- Holds the upper end of a free loop, about 1 m of cable and air hose, that runs from a robot's wrist down to its turning gripper.
- Datum: the lower of two M8 threads in a flat, upright seat. The second is 50 mm above it. The seat ends 18 mm to the outside.
- The clamp for cable and hose sits 121 mm outward and 23 mm down. Its foot is 42 × 22 mm with two M6 screws 28 mm apart, put in from the bracket's far side. The cable leaves outward, 60° below level.
- Someone may pull on the hose with 100 N, in any direction.
- Dusty hall, constant movement, 400 a year.

Seat and clamp can share one plane, so a flat plate is enough: 3 mm S235, laser cut, tumbled and powder coated. No bend means no angle to check.

Two 9 mm holes take the M8 screws and two 6.6 mm holes the clamp, turned by 60° so that the hose leaves in its own direction and isn't kinked at the clamp.

The outline is deep at the seat and narrows toward the clamp, as the bending does. A pull of 100 N across the plate is worst away from the seat, since only the screws then hold the plate, 121 mm from the clamp. The plate is about 99 mm deep there, or 81 mm without the two holes, so the stress is 12,100 / 122 = 99 MPa, well below the steel's 235 MPa. All outer corners are rounded, since the hose swings past them. An 18 mm eye lies between seat and clamp.

The model, in build123d:

```python
"""Hose bracket.

X points outward and Y up. The datum, the lower M8 screw's hole, is at (105, 85); the face at z = 3 lies on the seat and carries the clamp.
"""

import math
from collections import namedtuple
from functools import cache
from build123d import *

def polar(length, angle):
    return length * math.cos(math.radians(angle)), length * math.sin(math.radians(angle))


CLEAR = {3: 3.4, 4: 4.5, 5: 5.5, 6: 6.6, 8: 9, 10: 11, 12: 13.5, 16: 17.5, 20: 22, 24: 26}
EYE_W = 64
EYE_GAP = 8
ROCKER_Z = 246
ROCKER_BOSS_W = 36
MAST_Z = ROCKER_Z - ROCKER_BOSS_W - EYE_W - 2 * EYE_GAP
MAST_IN = 84
MAST_PAD, MAST_SCREWS = (284, 110, 90), (85, 135)  # the hose bracket's seat: face, middle, height; its screws
Clamp = namedtuple("Clamp", "bore height width length screws")  # height: of the bore over the foot
TOOL_CLAMP = Clamp(16, 18, 42, 22, 28)
BRACKET_T = 3
HOSE_BRACKET = [(96, 72, 8), (200, 38, 8), (250, 38, 8), (262, 96, 10), (130, 152, 8), (96, 152, 8)]  # across and up
HOSE_CLAMP_AT, HOSE_CLAMP_TILT, HOSE_BRACKET_EYE = (226, 62), -60, (190, 100, 18)
WAYS = {"+Z": (0, 0, 0), "-Z": (180, 0, 0), "+Y": (-90, 0, 0), "-Y": (90, 0, 0), "+X": (0, 90, 0), "-X": (0, -90, 0)}


def at(x, y, z, out="+Z"):
    """A place on a face, with its own Z pointing out of the metal."""
    return Location((x, y, z), WAYS[out])


def pair(place, apart):
    return [place * Pos(0, s * apart / 2) for s in (1, -1)]


def belt(circles, z=0, inset=0):
    """The outline of arcs and tangents round circles."""
    wheels = [(Vector(x, y, z), r - inset) for x, y, r in circles]
    if len(wheels) == 1:
        return Wire.make_circle(wheels[0][1], Plane(wheels[0][0]))
    spans = list(zip(wheels, wheels[1:] + wheels[:1]))
    normals = [math.degrees(math.atan2((b - a).Y, (b - a).X) - math.acos((ra - rb) / (b - a).length)) for (a, ra), (b, rb) in spans]
    edges = []
    for k, ((a, ra), (b, rb)) in enumerate(spans):
        come, go = normals[k - 1], normals[k]
        turn = (go - come) % 360 if ra > 0 else -((come - go) % 360)
        if ra:
            edges.append(Edge.make_three_point_arc(*(a + Vector(polar(ra, come + turn * part)) for part in (0, 0.5, 1))))
        edges.append(Edge.make_line(a + Vector(polar(ra, go)), b + Vector(polar(rb, go))))
    return Wire(edges)


FEATURES = []  # the drawing's table of machined features: kind, place, sizes


def cut(places, tool, kind, *sizes):
    FEATURES.extend((kind, place, sizes) for place in places)
    add([place * tool for place in places], mode=Mode.SUBTRACT)


def drill(places, d, depth, kind="drill"):
    cut(places, Solid.make_cylinder(d / 2, depth, Plane.XY.offset(-depth)), kind, d, depth)


MAST_HOLES = [at(MAST_PAD[0], y, (MAST_IN + MAST_Z) / 2 - 2, "+X") for y in MAST_SCREWS]
HOSE_SEAT = at(*HOSE_CLAMP_AT, BRACKET_T) * Rot(0, 0, HOSE_CLAMP_TILT)


@cache
def make_hose_bracket():
    *eye_at, eye_d = HOSE_BRACKET_EYE
    with BuildPart() as bracket:
        extrude(Face(belt(HOSE_BRACKET)), BRACKET_T)
        drill([at(place.position.Z, place.position.Y, BRACKET_T) for place in MAST_HOLES], CLEAR[8], BRACKET_T)
        drill(pair(HOSE_SEAT, TOOL_CLAMP.screws), CLEAR[6], BRACKET_T)
        drill([at(*eye_at, BRACKET_T)], eye_d, BRACKET_T)
    return bracket.part


result = make_hose_bracket()
```
